Closing a 25 mm round gearbox and carrying its output, this cover lies on the housing's rim at z = 0, z pointing outward, where the rim has a 22.4 mm bore interrupted by two 4 mm wide screw columns at (0, ±9) with M2 threads. It holds a 7.03 mm bush, 6 long, on the axis with 2.3 mm standing out; a bonded 2 mm pin at (5.28, −2.85); and the end of a turning 1.985 mm shaft at (5.28, 2.85), both reaching z = 3; and it offers two M3 threads at (±8.5, 0) to a flat bracket, with a 7.5 mm hole that clears the bush, on its outer face at z = 3.5, from which the screws enter 3.5 mm. The road wheel on the output shaft pushes sideways with up to 28 N, 14.5 mm beyond that face, grease must stay inside, and 6,000 are made a year.

Three bearing positions have to agree within hundredths, and a reamed casting does that at 6,000 a year. The plate is die-cast in zinc, and the bores for bush, pin and shaft are reamed in one holding.

The full 3.5 mm thickness works everywhere: it gives the M3 screws seven threads, the turning shaft 3 mm of journal and the bush its press seat of 7.00 mm. About 1.5 mm of metal stays between that seat and the two small bores, which are 2.00 mm for the journal and 2.03 mm for the bonded pin.

A 1 mm high spigot enters the housing with 0.1 mm of play all round and helps to keep the grease in. It is made as two arcs with 6 mm gaps, so it clears the screw columns. The M2 heads are countersunk 0.2 mm below the face, because the bracket lies flat on it. The rim has 1.5° of draft and a 0.5 mm fillet at the outer edge.

The part in CadQuery (millimetres):

```python
"""Gearbox plate."""

from math import asin, cos, degrees, radians, sin, sqrt, tan
import cadquery as cq

LEAD_IN = 0.3
M3 = 3
M2_CLEAR = 2.2
SUNK_HEAD_D = 4.48
SUNK_BY = 0.2
BOX_D = 25
PLATE_T = 3.5
BOX_WALL = 1.3
BOX_FILLET = 0.5
DRAFT_IN = 1.5
SPIGOT_H, SPIGOT_WALL, SPIGOT_PLAY, SPIGOT_GAP = 1, 1.1, 0.1, 6
FACE_SCREW_PITCH = 17  # the two M3 of a 25 mm gearmotor's face
PLATE_SCREW_PITCH = 18
PIN_BORE = 2.03  # for the bonded pin
JOURNAL_BORE = 2
BOSS_A_TOP = 2.5
BOSS_B_TOP = 1.8
MODULE = 0.3
MOTOR_TEETH = 14
WHEEL_TEETH = 26
PINION_TEETH = 12
GEAR_CHAMFER = 0.15
PIN_RADIUS = MODULE * (MOTOR_TEETH + WHEEL_TEETH) / 2
PIN_ANGLE = degrees(asin(MODULE * (PINION_TEETH + WHEEL_TEETH) / 4 / PIN_RADIUS))
BUSH_SEAT_D = 7


def polar(radius, angle):
    return radius * cos(radians(angle)), radius * sin(radians(angle))


def pair(pitch, angle=0):
    return [polar(pitch / 2, angle), polar(pitch / 2, angle + 180)]


def slope(angle):
    return tan(radians(angle))


PIN_A, PIN_B = polar(PIN_RADIUS, PIN_ANGLE), polar(PIN_RADIUS, -PIN_ANGLE)
PIN_BOSSES = [(PIN_A, BOSS_A_TOP, JOURNAL_BORE), (PIN_B, BOSS_B_TOP, PIN_BORE)]  # place, height of the boss opposite in the housing (not used here) and bore
FACE_SCREWS = pair(FACE_SCREW_PITCH)
PLATE_SCREWS = pair(PLATE_SCREW_PITCH, 90)


def chamfered_bore(diameter, length, lead_in):
    """What a through hole with a lead-in at both ends takes away, from z = 0 up."""
    r = diameter / 2
    return (
        cq.Workplane("XZ")
        .polyline([(0, 0), (r + lead_in, 0), (r, lead_in), (r, length - lead_in), (r + lead_in, length), (0, length)])
        .close()
        .revolve(360, (0, 0, 0), (0, 1, 0))
    )


def spigot_arc(workplane, inset):
    """The outline of the spigot's arc on the +x side, drawn in by inset all round."""
    spigot = BOX_D / 2 - BOX_WALL - SPIGOT_PLAY
    outer, inner = spigot - inset, spigot - SPIGOT_WALL + inset
    x = SPIGOT_GAP / 2 + inset
    y_outer, y_inner = sqrt(outer**2 - x**2), sqrt(inner**2 - x**2)
    return (
        workplane.moveTo(x, -y_outer)
        .threePointArc((outer, 0), (x, y_outer))
        .lineTo(x, y_inner)
        .threePointArc((inner, 0), (x, -y_inner))
        .close()
    )


def plate_casting():
    """The plate as it leaves the die. Its spigot is in two arcs, clear of the housing's columns; the gear pin clocks it."""
    disc = cq.Workplane(obj=cq.Solid.makeCone(BOX_D / 2, BOX_D / 2 - PLATE_T * slope(DRAFT_IN), PLATE_T))
    disc = disc.faces(">Z").edges().fillet(BOX_FILLET)
    root = spigot_arc(cq.Workplane("XY"), 0)
    arc = spigot_arc(root.workplane(offset=-SPIGOT_H), SPIGOT_H * slope(4 * DRAFT_IN)).loft()
    return disc.union(arc).union(arc.mirror("YZ"))


plate = plate_casting().cut(chamfered_bore(BUSH_SEAT_D, PLATE_T, LEAD_IN))
for at, _, bore in PIN_BOSSES:
    plate = plate.cut(chamfered_bore(bore, PLATE_T, GEAR_CHAMFER).translate((*at, 0)))
plate = plate.cut(cq.Workplane("XY").pushPoints(FACE_SCREWS).circle(M3 / 2).extrude(PLATE_T))
plate = (
    plate.copyWorkplane(cq.Workplane("XY", origin=(0, 0, PLATE_T)))
    .pushPoints(PLATE_SCREWS)
    .cskHole(M2_CLEAR, SUNK_HEAD_D + 2 * SUNK_BY, 90, PLATE_T)
)

result = plate
```
